Carries hand torque through a side wall, from a lever outside to a cam inside. Positions are from the cam's inner face.
- Cam: 0 to 13 mm, bore 8.05, 3 mm cross pin at 6.5. The tray's slot floor lies 1 mm beyond the inner face.
- Bush: 13.2 to 37.5 mm, bore 8.09 as fitted.
- Lever: blind bore 8.05, from 38 to 54 mm, 3 mm cross pin at 46.
- Cam load 100 N sideways, centred at 4.75 mm.
- Torque in use 0.4 N m, in rough hands 1.5 N m.
- Turns 210 degrees, a few times a day, beside salty buffer.
- 400 a year, at low cost.

Salt and low cost point to stainless bar used as sold. Bright 8 mm bar of grade 303, to h9, already runs in the 8.09 mm bush and slips into both 8.05 mm bores, so the outside needs no turning. Only the ends are faced and chamfered 0.5 mm, and two 3 mm cross holes drilled, at 6.5 and 46 mm.

The length is 52 mm. The shaft starts flush with the cam, clear of the slot's floor, and ends 2 mm short of the lever's bore, so the lever never bottoms on it.

The cam's load acts 8.45 mm from the bush: 100 × 8.45 = 845 N mm, which on a modulus of 50 mm³ is 17 MPa. A rough 1.5 N m adds 15 MPa of shear in the plain bar, and about 22 MPa across a pin hole. All are low for this steel.

The two holes are parallel, so lever and cam keep a fixed angle.

The part in build123d (millimetres):

```python
"""Shaft."""

from build123d import *

SLAB = 19
INNER = 195  # from the centre to each upright
OUTER = INNER + SLAB
PIN_D = 3
CAM_T = 13
CAM_X = 176.5
SHAFT_D = 8
SHAFT_L = 52
CHAMFER = 0.5
LEVER_X = OUTER + 0.5
LEVER_PIN_X = 8
SHAFT_PINS = (CAM_T / 2, LEVER_X + LEVER_PIN_X - CAM_X)
X = Vector(1, 0, 0)
ON_END = (Align.CENTER, Align.CENTER, Align.MIN)


def rod(at, along, d, length, mode=Mode.ADD):
    with Locations(Plane(at, z_dir=along)):
        Cylinder(d / 2, length, align=ON_END, mode=mode)


def bore(at, along, d, depth):
    rod(at, along, d, depth, Mode.SUBTRACT)


with BuildPart() as p:
    Cylinder(SHAFT_D / 2, SHAFT_L, align=ON_END)
    chamfer(p.edges().filter_by(GeomType.CIRCLE), CHAMFER)
    for z in SHAFT_PINS:
        bore((-SHAFT_D, 0, z), X, PIN_D, 2 * SHAFT_D)

result = p.part
```
